- Sits on top of a ball nut's flange and strikes a polyurethane buffer at the end of the stroke. It also keeps a plastic guide slider from lifting off that flange.
- Datum: the screw's axis. The screw is 16 mm in diameter and passes through.
- Nut flange: 48 mm in diameter with two flats 40 apart. Six M5 screws on a 38 mm circle, at -45, 0, 45, 135, 180 and 225 degrees, go through it into the carrier below.
- The slider surrounds the flange closely and is level with its top.
- Buffer: a ring of 42 mm outside and 26 mm inside, so it lands on the screws' circle.
- At the stop the plate enters a round recess of 56 mm diameter.
- Load: 6 kN at a full-speed stop; rare.
- 1,200 a year, in a greased, closed housing.

The buffer lands right on the screw circle, so the top must be flat: any raised head would cut the polyurethane. That calls for countersunk M5 screws, and their heads set the thickness. The countersinks are 11.2 mm wide and 2.85 mm deep, so a 4 mm plate keeps 1.15 mm under them.

I use S355 because those thin seats carry the screws' clamping force. The buffer itself presses with only 6,000/855 = 7 MPa. The ring is laser-cut, then drilled and countersunk, and zinc-plated against rust.

The outside diameter is 54 mm. It overlaps the slider by 3 mm beyond the flange's round sides and 7 mm beyond its flats, and still enters the 56 mm recess with 1 mm all round. The 20 mm bore clears the screw by 2 mm.

CAD program (FreeCAD, mm):

```python
"""Stop plate."""

import math
import FreeCAD as App
import Part
from FreeCAD import Vector

CLEAR = {2.5: 2.9, 3: 3.4, 4: 4.5, 5: 5.5, 6: 6.6, 8: 9.0}
CSK_HEAD = 2.24  # ISO 10642: head over thread
NUT_PCD = 38
NUT_ANGLES = (-45, 0, 45, 135, 180, 225)
STOP_D, STOP_BORE, STOP_T = 54, 20, 4  # on the nut: it meets the upper buffer and holds the slider down


def polar(diameter, angles):
    return [(diameter / 2 * math.cos(math.radians(a)), diameter / 2 * math.sin(math.radians(a))) for a in angles]


outside = STOP_D
bore = STOP_BORE
thickness = STOP_T
screw = 5
places = polar(NUT_PCD, NUT_ANGLES)

ring = Part.makeCylinder(outside / 2, thickness)
ring = ring.cut(Part.makeCylinder(bore / 2, thickness))

head = screw * CSK_HEAD / 2
for x, y in places:
    ring = ring.cut(Part.makeCylinder(CLEAR[screw] / 2, thickness, Vector(x, y, 0)))
    # 90 degree countersink: as deep to its tip as its radius
    ring = ring.cut(Part.makeCone(0, head, head, Vector(x, y, thickness - head)))

result = ring
Part.show(result)
```
